This part hangs the two coaxial stage knobs under a microscope's stage and travels with it.

- Datum: knob axis x = y = 0, x to the right; the stage's underside is z = 0.
- Stage: M3 screw positions at (0, ±17); its right edge is at x = 7.
- A steel guide sleeve, 13 diameter and 0.05 over where it is pressed in, hangs down from the part and must be held rigidly. The knobs reach 77 below the stage.
- A 32-tooth gear, 17 across, turns on the axis between z = -3.7 and -0.2.
- It meshes with a fixed rack on the left: tooth tips at x = -7.5, underside at z = -3.5. The rack slides past by 22.5 either way along y. Its screw heads hang lower, from x = -21.6 leftward.
- Forced knobs put up to 75 N on this rack and 100 N on a second one above.
- 2,000 a year.

The rack must pass over part of the block while the rest bolts flat to the stage. That gives a stepped section, the same along y, so the block is sawn from a 6061-T6 extrusion and milled from both sides, then anodised.

On the right it is 12 mm thick and meets the stage. On the left it drops to 8.3 mm, which leaves 0.2 mm under the rack, and the step stands 1 mm clear of the tooth tips. The left end stops at x = -18, short of the rack's screw heads.

An 18 mm recess, 3.7 mm deep, houses the gear. Below it the 13 mm bore grips the pressed-in sleeve over the remaining 8.3 mm.

The block is 46 mm long, so both screws sit well outside the recess. Their heads go into 4.5 mm deep counterbores from below. A post, 8 mm long, rises beside the stage's edge at the front.

The part in FreeCAD (millimetres):

```python
"""Drive block, in the microscope's coordinates: the knob axis is at x = 63, y = 36, the stage's underside at z = 184."""

import FreeCAD as App
import Part
from FreeCAD import Vector

STAGE_MESH = 0.03
RACK_M = 0.5
STAGE_W = 140
STAGE_Z = 184
STAGE_TOP = 200
BED_Z = 183.5
DRIVE = (63, 36)
Y_TEETH = 32
RACK_T = 3
BLOCK_X, BLOCK_L, BLOCK_Z, BLOCK_SCREWS, POST_L, RECESS_D = (45, 83), 46, 172, (-17, 17), 8, 18
DRIVE_SLEEVE_D = 13
BLOCK_BORE = (6, 4.5, 3.4)

Y_PITCH_X = DRIVE[0] - RACK_M * Y_TEETH / 2 - STAGE_MESH
Y_RACK_Z = BED_Z - RACK_T
Y_GEAR = (Y_RACK_Z - 0.2, STAGE_Z - 0.2)
BLOCK_SECTION = [(BLOCK_X[0], BLOCK_Z), (BLOCK_X[1], BLOCK_Z), (BLOCK_X[1], STAGE_TOP - 1), (STAGE_W / 2 + 0.2, STAGE_TOP - 1), (STAGE_W / 2 + 0.2, STAGE_Z),
                 (Y_PITCH_X + 1.5, STAGE_Z), (Y_PITCH_X + 1.5, Y_GEAR[0]), (BLOCK_X[0], Y_GEAR[0])]

front = DRIVE[1] - BLOCK_L / 2

# The stage's room behind the post
stage_room = Part.makeBox(
    BLOCK_X[1] - BLOCK_X[0], BLOCK_L - POST_L, STAGE_TOP - STAGE_Z, Vector(BLOCK_X[0], front + POST_L, STAGE_Z)
)

section = Part.makePolygon([Vector(x, front, z) for x, z in BLOCK_SECTION + BLOCK_SECTION[:1]])
block = Part.Face(section).extrude(Vector(0, BLOCK_L, 0))

# Gear recess and drive sleeve
cuts = [
    stage_room,
    Part.makeCylinder(RECESS_D / 2, STAGE_Z - Y_GEAR[0], Vector(*DRIVE, Y_GEAR[0])),
    Part.makeCylinder(DRIVE_SLEEVE_D / 2, STAGE_Z - BLOCK_Z, Vector(*DRIVE, BLOCK_Z)),
]

# Screws from below
for y in BLOCK_SCREWS:
    pos = Vector(DRIVE[0], DRIVE[1] + y, BLOCK_Z)
    cuts.append(Part.makeCylinder(BLOCK_BORE[0] / 2, BLOCK_BORE[1], pos))
    cuts.append(Part.makeCylinder(BLOCK_BORE[2] / 2, STAGE_Z - BLOCK_Z, pos))

for tool in cuts:
    block = block.cut(tool)

result = block.removeSplitter()
Part.show(result)
```
